We need a carrier for the filter in a floor robot's dust bin that lifts out by hand for cleaning. Air rises from the bin through the filter and leaves forward.

Measure back from the bin's front and down from the cover's underside. The deck's opening is 112.4 mm wide and runs from the front to 54.5 mm back, with 4.2 mm rear corners. A ledge 1.5 mm down surrounds it, 3 mm wide at sides and back, its inner edge bevelled by 0.5 mm. The bin's front wall is notched 112.4 mm wide, down to 8.5 mm. The air port ahead is 108 mm wide, from 1.9 to 7 mm down, and its foam seal presses on the front. Two cover pegs, 3 mm thick and 3 mm long, come down 44 mm off centre, 3.7 mm back.

The element is 106 x 42 x 6 mm with 2 mm foam tape round its edge, and lies on a 2 mm foam sheet. An inlet flap hinges 3.5 mm back, 16 mm down, and swings rearward below its hinge.

60,000 a year.

The frame is a shallow tray with an open front, moulded in ABS with 1.3 mm walls. A flange 1.5 mm thick rests on the deck's ledge and ends level with the cover's underside.

The tray proper starts 6.9 mm behind the front, clear of the flap's hinge, and is 16.5 mm deep. Ahead of it the floor steps up to a sill that fills the notch. The sill's top is 7.1 mm down, level with the port's lower edge and with the top of the filter, so the air runs straight out. Its front is flush with the bin's and gives the foam seal a face.

Inside, the tray is 109.4 mm wide at its top. The tape round the element is squeezed from 2 mm to about 1.6 mm at the sides and 1.3 mm at front and back, so no air slips past the edge.

The floor is a grille of twelve windows, 15.4 x 19 mm, between 2 mm bars, about 70% open. Two sockets with 3.2 mm holes take the cover's pegs and hold the open front in line.

The part in FreeCAD (millimetres):

```python
"""Filter frame. y runs back and z up; the bin's front is at y = 68.3 (BIN_Y), the cover's underside at z = 65.5 (BIN_TOP)."""

import math
import FreeCAD as App
import Part
from FreeCAD import Vector

DRAFT = 0.6
SIDES = (1, -1)  # left, right
BIN_Y = 68.3
BIN_TOP = 65.5
FILTER, FILTER_Z, SILL_Z, FILTER_PEGS = (-56, 56, 75.2, 122.6), 49, 57, [(s * 44, 72) for s in SIDES]
FILTER_WALL = 1.3


def pad(x0, x1, y0, y1, z0, z1, r=0):
    """A block true to size at its top z1 and narrowing down to z0, its back corners rounded by r."""
    height = z1 - z0
    inset = height * math.tan(math.radians(DRAFT))
    # the wedge tapers along its y, which is then turned up to z
    solid = Part.makeWedge(x0 + inset, z0, inset - y1, -y1, x0, x1 - inset, z1, -y0 - inset, -y0, x1)
    solid = solid.rotated(Vector(0, 0, 0), Vector(1, 0, 0), 90)
    if r:
        for x, angle in ((x1 - r, 0), (x0 + r, 90)):
            place = App.Placement(Vector(x, y1 - r, z0), App.Rotation(Vector(0, 0, 1), angle))
            corner = Part.makeBox(r + 1, r + 1, height)
            corner.Placement = place
            quarter = Part.makeCone(r - inset, r, height, Vector(0, 0, 0), Vector(0, 0, 1), 90)
            quarter.Placement = place
            solid = solid.cut(corner).fuse(quarter).removeSplitter()
    return solid


def post(d, z0, z1, at):
    end = d / 2 - (z1 - z0) * math.tan(math.radians(DRAFT))
    return Part.makeCone(d / 2, end, z1 - z0, Vector(*at, z0))


def rod(d, z0, z1, at):
    return Part.makeCylinder(d / 2, z1 - z0, Vector(*at, z0))


def edges_at(shape, z):
    return [e for e in shape.Edges if all(abs(p.z - z) < 0.01 for p in [e.CenterOfMass] + [v.Point for v in e.Vertexes])]


wall, front, top = FILTER_WALL, FILTER[2], BIN_TOP

# tub, sill and flange
tub = pad(*FILTER, FILTER_Z, top, 4)
sill = pad(*FILTER[:2], BIN_Y, front + 1, SILL_Z, top)
flange = Part.makeBox(FILTER[1] - FILTER[0] + 6, FILTER[3] + 3 - (BIN_Y + 2.2), 1.5, Vector(FILTER[0] - 3, BIN_Y + 2.2, top - 1.5))
flange = flange.makeFillet(7, [e for e in flange.Edges if abs(e.Length - 1.5) < 0.001 and e.CenterOfMass.y > front])
frame = tub.fuse([sill, flange]).removeSplitter()

# inside corners under the sill and under the flange
frame = frame.makeFillet(wall / 2, [max(edges_at(frame, SILL_Z), key=lambda e: e.CenterOfMass.y)])
frame = frame.makeFillet(wall / 2, [e for e in edges_at(frame, top - 1.5) if abs(e.CenterOfMass.x) < FILTER[1] and e.CenterOfMass.y < FILTER[3]])

# pocket, rounded along its floor and its upright front corners
floor = FILTER_Z + wall
pocket = pad(FILTER[0] + wall, FILTER[1] - wall, front + wall, FILTER[3] - wall, floor, top, 4 - wall)
uprights = [e for e in pocket.Edges if e.CenterOfMass.y < front + wall + 1 and floor + 1 < e.CenterOfMass.z < top - 1]
pocket = pocket.makeFillet(wall / 2, edges_at(pocket, floor) + uprights)
opening = pad(FILTER[0] + wall, FILTER[1] - wall, 60, front + 4, SILL_Z + 1.4, top)
frame = frame.cut([pocket, opening]).removeSplitter()

# windows in the floor
window = Part.makeBox(15.4, 19, wall, Vector(-15.4 / 2, -19 / 2, FILTER_Z))
window = window.makeFillet(1.5, [e for e in window.Edges if abs(e.Length - wall) < 0.001])
windows = [
    window.translated(Vector((i - 2.5) * 17.4, (front + FILTER[3]) / 2 + (j - 0.5) * 21, 0))
    for i in range(6)
    for j in range(2)
]
frame = frame.cut(windows)

# pegs
frame = frame.fuse([post(5.6, SILL_Z + 1, top, at) for at in FILTER_PEGS]).removeSplitter()
frame = frame.cut([rod(3.2, SILL_Z + 1.4, top, at) for at in FILTER_PEGS])

result = frame
Part.show(result)
```
